An electronics capsule is closed by a plastic lid, 24 mm thick. At two places, 50 mm either side of its middle, a tie rod pulls on the lid from inside, and heat has to get out. One part does both jobs at each place.

It must:
- anchor an M6 tie rod, which reaches 8 mm in and pulls inward with 200 N
- touch the metal bulkhead that lies on the lid's inner face, and take about 0.5 W from it when it is 25 °C warmer than the sea
- pass that heat to a brass strap, 12 mm wide and 0.5 mm thick, held by an M3 screw on the outside; it runs 38 mm from the stud to the hull, which the sea cools
- keep itself and the strap below the lid's outer face, since a ring closes down on it
- let no water through

Make four a year.

Heat favours aluminium, but doesn't rule out stainless steel. The strap sets the flow: 38 mm of brass, 6 mm² in section, costs some 50 °C a watt, so 25 °C drive about 0.5 W through it. The rest of the heat leaves through the capsule's wall. Over 23 mm of length and 14 mm of diameter, aluminium adds about 1 °C a watt; stainless would add nearly 10 °C, and cost about a seventh of the flow.

The rod pulls inward, so the stud has its head outside. The head is 16.8 mm across and 3 mm thick, and sits in a counterbore of the lid. Its shoulder spreads 200 N over about 70 mm² of plastic, some 3 MPa. The 13.9 mm body is bonded into a 14 mm hole, which also seals it. Its inner end is flush with the lid, where the bulkhead presses on it.

The outer face lies 1 mm below the lid's, which hides the strap. Both threads are blind, M6 for 9.5 mm from inside and M3 for 6.5 mm from outside. With their core drillings, 4 mm of solid metal stays between them, so no water passes. It is simple turned work from bar.

The model, in CadQuery:

```python
"""Heat stud."""

import cadquery as cq

BOND = 0.1
LID_FLANGE = 10
LID_SPIGOT = 14
LID_T = LID_FLANGE + LID_SPIGOT
TIE_IN = 8
STUD_D, STUD_HEAD_D, STUD_HEAD_T, STRAP_SUNK, STRAP_THREAD = 14, 17, 3, 1, 6.5
PITCH = {2.5: 0.45, 3: 0.5, 4: 0.7, 6: 1, 8: 1.25}


def tapped(piece, face, m, depth):
    """Blind threads, with the core drilled two pitches further."""
    piece = piece.faces(face).workplane().hole(m, depth)
    return piece.faces(face).workplane().hole(round(m - PITCH[m] + 0.01, 1), depth + 2 * PITCH[m])


top = LID_T - STRAP_SUNK
# anchors a tie rod, and leads part of the chassis' heat through the lid; the rest leaves through the capsule's wall
stud = (
    cq.Workplane("XY")
    .circle((STUD_D - BOND) / 2)
    .extrude(top - STUD_HEAD_T)
    .faces(">Z")
    .workplane()
    .circle((STUD_HEAD_D - 2 * BOND) / 2)
    .extrude(STUD_HEAD_T)
    .faces("<Z")
    .edges()
    .chamfer(0.5)
)
stud = tapped(stud, "<Z", 6, TIE_IN + 1.5)
stud = tapped(stud, ">Z", 3, STRAP_THREAD)

result = stud
```
